- Datum: the crimp point; X right, Y away from the operator, Z up.
- Terminals queue here crosswise, coming from a track that ends at X -90, 0.6 higher. They are 22 long from Y -5: sleeve 6 in diameter, receptacle 3 high. They lie on Z -2.5 and are picked at X -40.
- Stands on a plate at Z -54; M6 screws from below at X -76 and -62, Y 4.
- The die block starts at X -20. In front, a guide rail on the same plate ends at Y -17, between X -40.5 and -31.5, and is 6.5 high.
- A claw at Y 6.2 to 7.8, 10.4 wide, dips to Z -6 at the pick place and moves right.
- A shuttle works behind Y 9.5, from X -51 on, above Z -2.3; behind Y 24 it reaches down to Z -6. Its slide stands behind Y 28, from X -83 on.
- M8 × 16 ball plunger at (-36.2, 0); M5 × 0.5 sensor, 25 long, at (-41, 13), with a nut below.
- Screwed on with M3: a rail 4.3 above the floor, at X -74 and -58, Y 22.5; a roof 0.5 above the sleeves, at X -41 and -29, Y -11; a tube clip in front, at X -46, Z -10.
- Pushes up to 40 N; 150 a year.

One block of C45 holds lane, sensor, plunger and cover plates in fixed relation, and its floor resists the rubbing of terminals. It is milled from back, front, top and below, then blackened.

The lane is 22.4 mm wide, which gives the terminals 0.2 mm at each end. Its mouth flares by 2 mm a side over 10 mm to take what the track delivers. The front wall rises 6.5 mm above the floor and carries the roof. The rear shelf rises 4.3 mm and carries the rail; it stops at X -52, 1 mm before the shuttle.

The claw's groove is 3.2 mm wide and 4.5 deep, 1 mm deeper than the claw goes. It runs out to the right, so the claw can leave with its terminal.

Under the pick place a chamber opens to the back, for the sensor's nut and cable. It leaves a 12 mm floor, enough thread for plunger and sensor.

The model, in OpenSCAD:

```openscad
// Nest.

$fn = 96;
eps = 0.01;

BED = -54;
DIE_T = 5;
SLEEVE_D = 6;
SLEEVE_L = 10.5;
NECK_L = 4;
RECEPTACLE_L = 7.5;
ANVIL_DIP = 0.5;
FLOOR = ANVIL_DIP - SLEEVE_D / 2;
LANE_Y = [-DIE_T - 0.2, -DIE_T + SLEEVE_L + NECK_L + RECEPTACLE_L + 0.2];
RAIL_GAP = 4.3;
LANE_FLARE = 2;
ANVIL_HOLDER_W = 40;
TRANSFER_STROKE = 40;
PICK_X = -TRANSFER_STROKE;
NEST_X = [-88, -ANVIL_HOLDER_W / 2];
NEST_Y = [-16, 20];
SHELF_X = PICK_X - 12;
SHELF_Y = 27;
NEST_STRIP_SCREWS = [[-74, 22.5], [-58, 22.5]];
ROOF_Z = FLOOR + SLEEVE_D + 0.5;
ROOF_SCREWS = [[-41, -11], [-29, -11]];
CLAW_WAY_Y = [5.5, 8.7];
CLAW_WAY_DEPTH = 4.5;
CLIP_AT = [-46, -10];
NEST_SCREWS = [[-76, 4], [-62, 4]];
DETENT_AT = [PICK_X + 3.8, 0];
DETENT_THREAD = 8;
NEST_SENSOR_AT = [PICK_X - 1, 13];
SENSOR_ROOM_Z = FLOOR - 12;
CLAW_W = 10.4;

module block(xs, ys, zs) {
    translate([xs[0], ys[0], zs[0]])
        cube([xs[1] - xs[0], ys[1] - ys[0], zs[1] - zs[0]]);
}

module rectangle(us, vs, radius) {
    offset(r = radius) offset(delta = -radius)
        translate([us[0], vs[0]])
            square([us[1] - us[0], vs[1] - vs[0]]);
}

module slot(a, b, width) {
    hull()
        for (p = [a, b])
            translate(p) circle(d = width);
}

// A hole that goes down from the origin.
module drilled(d, depth) {
    translate([0, 0, -depth]) cylinder(d = d, h = depth + eps);
}

// A blind thread, drilled three pitches deeper.
module tapped(size, depth, pitch) {
    drilled(size, depth);
    drilled(size - pitch, depth + 3 * pitch);
}

// A lane along x with a flared mouth.
module lane(xs, ys) {
    polygon([
        [xs[0] - eps, ys[0] - LANE_FLARE],
        [xs[0], ys[0] - LANE_FLARE],
        [xs[0] + 10, ys[0]],
        [xs[1] + eps, ys[0]],
        [xs[1] + eps, ys[1]],
        [xs[0] + 10, ys[1]],
        [xs[0], ys[1] + LANE_FLARE],
        [xs[0] - eps, ys[1] + LANE_FLARE]
    ]);
}

middle = (CLAW_WAY_Y[0] + CLAW_WAY_Y[1]) / 2;
width = CLAW_WAY_Y[1] - CLAW_WAY_Y[0];

difference() {
    union() {
        block(NEST_X, NEST_Y, [BED, FLOOR]);
        block(NEST_X, [NEST_Y[0], LANE_Y[0]], [BED, ROOF_Z]);
        block([NEST_X[0], SHELF_X], [LANE_Y[1], SHELF_Y], [BED, FLOOR + RAIL_GAP]);
    }

    translate([0, 0, FLOOR])
        linear_extrude(ROOF_Z - FLOOR + eps)
            lane(NEST_X, LANE_Y);

    translate([0, 0, FLOOR - CLAW_WAY_DEPTH])
        linear_extrude(CLAW_WAY_DEPTH + eps)
            slot([PICK_X - CLAW_W / 2 - 0.5, middle], [NEST_X[1], middle], width);

    // room for the sensor
    translate([0, NEST_Y[1] + eps, 0])
        rotate([90, 0, 0])
            linear_extrude(NEST_Y[1] - NEST_Y[0] - 6 + eps)
                rectangle([SHELF_X + 2, -26], [BED + 8, SENSOR_ROOM_Z], 5.5);

    translate([DETENT_AT[0], DETENT_AT[1], FLOOR])
        drilled(DETENT_THREAD, FLOOR - SENSOR_ROOM_Z + 2);
    translate([NEST_SENSOR_AT[0], NEST_SENSOR_AT[1], FLOOR])
        drilled(5, FLOOR - SENSOR_ROOM_Z + 2);

    for (p = NEST_SCREWS)
        translate([p[0], p[1], BED]) rotate([180, 0, 0]) tapped(6, 15, 1);

    translate([CLIP_AT[0], NEST_Y[0], CLIP_AT[1]])
        rotate([90, 0, 0]) tapped(3, 8, 0.5);
    for (p = ROOF_SCREWS)
        translate([p[0], p[1], ROOF_Z]) tapped(3, 8, 0.5);
    for (p = NEST_STRIP_SCREWS)
        translate([p[0], p[1], FLOOR + RAIL_GAP]) tapped(3, 8, 0.5);
}
```
